Under each motor of a spraying drone is a round pod that houses the motor's speed controller. The pod is open below. This part closes it, carries the controller and takes away its heat. Sizes are from the pod's centre.

- Pod rim: flat, 94 mm outside diameter.
- Four M3 threads in the pod at 41.5 mm radius, at 45, 135, 225 and 315 degrees.
- Controller: 50 g, potted, with a flat metal heat spreader. Two M3 threads, 4.5 mm deep, lie at 24 mm to each side along the arm, for M3 x 5 screws.
- Air from the propeller passes underneath.
- Spray mist, and hosing from below.
- It comes off for repairs with hand tools; 720 are needed a year.

Heat decides the material. The controller's spreader lies flat on this part, so a metal sheet passes the heat straight to the moving air, which a plastic lid would not.

The mechanical load is slight: 50 g at 3 g is 1.5 N. A flat disc of 5052 sheet is enough, and this alloy stands wet service well. Laser cutting makes the outline and all six holes in one go, with nothing to bend. The flat joint has no gasket: it stops the jet but not every drop, and the controller is potted.

I choose 1 mm. The M3 x 5 screws then reach 4 mm into the controller's 4.5 mm threads, so they hold well and don't bottom.

The disc is 94 mm across, flush with the pod. The holes are 3.4 mm, which lets four rim screws and two controller screws find their threads, and 3.8 mm of metal remains outside the rim holes.

The model, in FreeCAD:

```python
"""Pod cover."""

import math
import FreeCAD as App
import Part
from FreeCAD import Vector

CLEAR = {3: 3.4, 4: 4.5, 5: 5.5, 6: 6.6}  # clearance holes of metric screws
POD_D = 94
COVER_T = 1
COVER_SCREW_R = 41.5
ESC_SCREW_X = 24


def polar(r, angle, across=0):
    a = math.radians(angle)
    return r * math.cos(a) - across * math.sin(a), r * math.sin(a) + across * math.cos(a)


COVER_SCREWS = [polar(COVER_SCREW_R, 45 + 90 * k) for k in range(4)]

cover = Part.makeCylinder(POD_D / 2, COVER_T)
holes = [
    Part.makeCylinder(CLEAR[3] / 2, COVER_T + 2, Vector(x, y, -1))
    for x, y in COVER_SCREWS + [(ESC_SCREW_X, 0), (-ESC_SCREW_X, 0)]
]
cover = cover.cut(holes)

result = cover
Part.show(result)
```
